- Job: carry the fixed leaf of a small lid hinge at the rear rim of a drone's body, and fill the notch that the hinge needs in that rim.
- Datum: body axis, z = 0 at the arm stubs, y to the rear.
- Hinge: pin along x at y = 157, z = 48.8. The leaf is 30 mm wide, reaches 16.5 mm inward from the pin, and lies on z = 46.3.
- Two M2.5 screws at x = ±9.5, y = 148, often loaded by the open lid prising the leaf up.
- Rim: ABS, 2 mm thick, top at z = 51. Within 140.5 mm of the body axis it is sunk 1.4 mm for the lid's gasket, and from there it slopes back up to z = 51 at 142.9 mm; its underside follows. Its notch is 38 mm wide, open from y = 140.2 outward and down to z = 44.8.
- Wall under the rim: ABS, 2 mm thick, round about the body axis. In section its skin is an arc of radius 74 about a point 99.3 mm from the axis at z = 0; above z = 48.2 it is an arc of radius 205 about a point on the axis at z = -85.4.
- A bracket's outer face stands at y = 138, with ribs outside it up to z = 39; stay clear of both.
- Damp air. 60 a year.

Two millimetres of ABS cannot hold a screw that is prised at every opening, so the leaf needs a solid seat behind the skin. The block has to fit a doubly curved wall, a stepped rim and a flat leaf at once. Sintered PA12 gives all three faces in one piece, and 60 a year do not call for a mould.

It is 58 mm wide, which laps the 38 mm notch by 10 mm on each side for the bond. All faces toward the skin stand 0.1 mm off for adhesive.

A pocket 30.6 mm wide takes the leaf with 0.3 mm each side and sets it at z = 46.3. Below it are 7 mm of nylon. Each screw has a hole 3.5 mm wide and 3 mm deep for a heat-set brass insert, then 2.7 mm wide to a depth of 5 mm. The holes stay blind, so no water follows the screws into the body.

CAD program (build123d, mm):

```python
"""Hinge block. Bonded under the rim, it shuts the rim's notch and carries the fixed leaf."""

import functools
import math
from build123d import *

WALL = 2
GLUE_GAP = 0.1
CROWN_Z = 119.6
DOME_R, SHOULDER_R = 205, 74
BILGE_R, BILGE_ANGLE = 44.5, 80
FLOOR_BLEND_R = 40
BELLY_Z = -47
STUB_END = 314
RIM_Z = 51
RIM_STEP_W = 2.4
SEAM_GAP = 0.6
LID_Z = RIM_Z + SEAM_GAP
GASKET_R = (135, 140)
GASKET_RECESS = 1.4
HINGE_LENGTH = 30
HINGE_LEAF = 16.5
HINGE_KNUCKLE = 5
HINGE_PAD = (HINGE_LENGTH, 9, 0.3)  # a pad on the lid, on which the hinge's other leaf lies; its thickness helps to set the pin's height
HINGE_Y, HINGE_Z = 157, LID_Z - HINGE_PAD[2] - HINGE_KNUCKLE / 2
FIXED_LEAF_HOLES, MOVING_LEAF_HOLES = ([(x, y) for x in (-9.5, 9.5)] for y in (-9, -13.5))  # the open lid prises the fixed leaf, so its screws stand near the pin
HINGE_BLOCK = (58, 7)
BRACKET_R = 135.5
BRACKET_T = 2.5


def sin(degrees):
    return math.sin(math.radians(degrees))


def cos(degrees):
    return math.cos(math.radians(degrees))


DOME_CENTRE = Vector(0, 0, CROWN_Z - DOME_R)
DOME_ANGLE = math.degrees(math.acos(-DOME_CENTRE.Z / (DOME_R - SHOULDER_R)))  # the body is widest level with the stubs
HINGE_NOTCH_Y = HINGE_Y - HINGE_LEAF - 0.3


@functools.cache
def hull(inset):
    """Body and lid as one solid of revolution, inset from the skin."""
    with BuildPart() as part:
        with BuildSketch(Plane.XZ):
            with BuildLine():
                dome = JernArc((0, CROWN_Z - inset), (1, 0), DOME_R - inset, -DOME_ANGLE)
                shoulder = JernArc(dome @ 1, dome % 1, SHOULDER_R - inset, DOME_ANGLE - 90)
                bilge = JernArc(shoulder @ 1, shoulder % 1, BILGE_R - inset, -BILGE_ANGLE)
                fall = (bilge @ 1).Y - (BELLY_Z + inset) - (FLOOR_BLEND_R - inset) * (1 - sin(BILGE_ANGLE))
                cone = Line(bilge @ 1, bilge @ 1 + (bilge % 1) * (fall / cos(BILGE_ANGLE)))
                blend = JernArc(cone @ 1, cone % 1, FLOOR_BLEND_R - inset, BILGE_ANGLE - 90)
                Polyline(blend @ 1, (0, BELLY_Z + inset), dome @ 0)
            make_face()
        revolve(axis=Axis.Z)
    return part.part


def above_rim(inset):
    """All that lies over the rim, which is recessed for the gasket."""
    rim, step = RIM_Z - inset, GASKET_R[1] + 0.5 + inset / 4
    with BuildPart() as part:
        with BuildSketch(Plane.XZ):
            Polygon((0, rim - GASKET_RECESS), (step, rim - GASKET_RECESS), (step + RIM_STEP_W, rim), (STUB_END, rim), (STUB_END, CROWN_Z + 1), (0, CROWN_Z + 1), align=None)
        revolve(axis=Axis.Z)
    return part.part


room, above, (width, height), seat = hull(WALL + GLUE_GAP), above_rim(WALL + GLUE_GAP), HINGE_BLOCK, HINGE_Z - HINGE_KNUCKLE / 2
with BuildPart() as part:
    with Locations((0, BRACKET_R + BRACKET_T + 0.3, seat - height)):
        Box(width, HINGE_LEAF + 5, 2 * height, align=(Align.CENTER, Align.MIN, Align.MIN))
    add(above, mode=Mode.SUBTRACT)
    with Locations((0, HINGE_NOTCH_Y, seat)):
        Box(HINGE_LENGTH + 0.6, HINGE_LEAF, height, align=(Align.CENTER, Align.MIN, Align.MIN), mode=Mode.SUBTRACT)
    add(room, mode=Mode.INTERSECT)
    with Locations(*[(x, HINGE_Y + y, seat) for x, y in FIXED_LEAF_HOLES]):
        CounterBoreHole(1.35, 1.75, 3, depth=5)

result = part.part
```
